One ring serves three places in the oil circuit of a small vacuum pump, so that we stock a single part.

Two lie in a removable cup with a 1 mm felt wiper of 0.6 mL between them. The cup's bore is 29 to 29.2 mm, and there are 6.6 mm between its floor and the sump's roof. Together the three pieces must soak up 3 mL of ester oil and hold it with the pump on its side. An oil cone, up to 7.3 mm in diameter here, spins on the axis and may be touched only by the wiper.

The third catches oil thrown out above the bearing. It sits in a recess of 29 mm diameter and 3 mm depth, round an 8 mm spinning shaft, over a 12 mm opening.

Three 3 mm wicks on a 25 mm circle link the upper ring with the cup and must touch a ring at both ends. Nothing else holds the rings in place. 4,500 pieces a year.

The ring has to store oil, pass it to the wicks and stay put without fasteners. Felt does all three, and a flat ring can be cut from sheet with a simple steel-rule die.

The outside is 29.6 mm. That is 0.4 to 0.6 mm more than the cup and the recess, so the ring grips in both.

The thickness is 3 mm, which fills the upper recess. In the cup, two rings and the wiper make 7 mm in a 6.6 mm space, and the 0.4 mm of squeeze holds them against the wicks.

The 12 mm bore matches the opening under the upper ring. It leaves 2 mm round the shaft and 2.3 mm round the oil cone, so neither rubs. The wicks, which cover 22 to 28 mm diameter, land fully on felt.

One ring has a volume of π/4 x (29.6² - 12²) x 3 = 1,725 mm³. Two and the wiper make about 4 mL, which the cup squeezes to π/4 x (29.1² - 12²) x 6.6 = 3,640 mm³, or 3.6 mL. The fibre takes part of that: in wool felt of 0.16 g/cm³, with fibre of 1.3 g/cm³, it is 4 x 0.16 / 1.3 = 0.5 mL. This leaves 3.1 mL, so 3 mL of oil all but fills it. Felt above 0.2 g/cm³ can't take the 3 mL, so the rings and the wiper must be ordered in soft wool felt of at most 0.16 g/cm³.

CAD program (build123d, mm):

```python
"""Felt ring."""

from build123d import *

EDGE = 0.2  # broken edges
FELT_D = 29.6
FELT_BORE = 12
FELT_T = 3


def stepped(origin, *steps, bore=False):
    """Turned contour as (diameter, z above origin), from steps of (diameter, top[, chamfer])."""
    way, points, low = -1 if bore else 1, [], 0
    for i, (d, top, *given) in enumerate(steps):
        c, high = given[0] if given else EDGE, top - origin
        proud = [c > 0 and (not 0 <= j < len(steps) or way * (d - steps[j][0]) > 2 * c) for j in (i - 1, i + 1)]
        points += [(d - 2 * way * c, low), (d, low + c)] if proud[0] else [(d, low)]
        points += [(d, high - c), (d - 2 * way * c, high)] if proud[1] else [(d, high)]
        low = high
    return points


def tube(d, bore, length, edge=EDGE):
    """Outer and inner contour of a plain ring."""
    return stepped(0, (d, length, edge)), stepped(0, (bore, length, edge), bore=True)


def section(outside, inside=None):
    """Half section between two contours, to revolve."""
    inside = inside or [(0, outside[0][1]), (0, outside[-1][1])]
    with BuildSketch(Plane.XZ) as half:
        Polygon(*[(d / 2, z) for d, z in outside + inside[::-1]], align=None)
    return half.sketch.face()


def turned(outside, inside=None):
    with BuildPart() as piece:
        revolve(section(outside, inside))
    return piece.part


result = turned(*tube(FELT_D, FELT_BORE, FELT_T, 0))
```
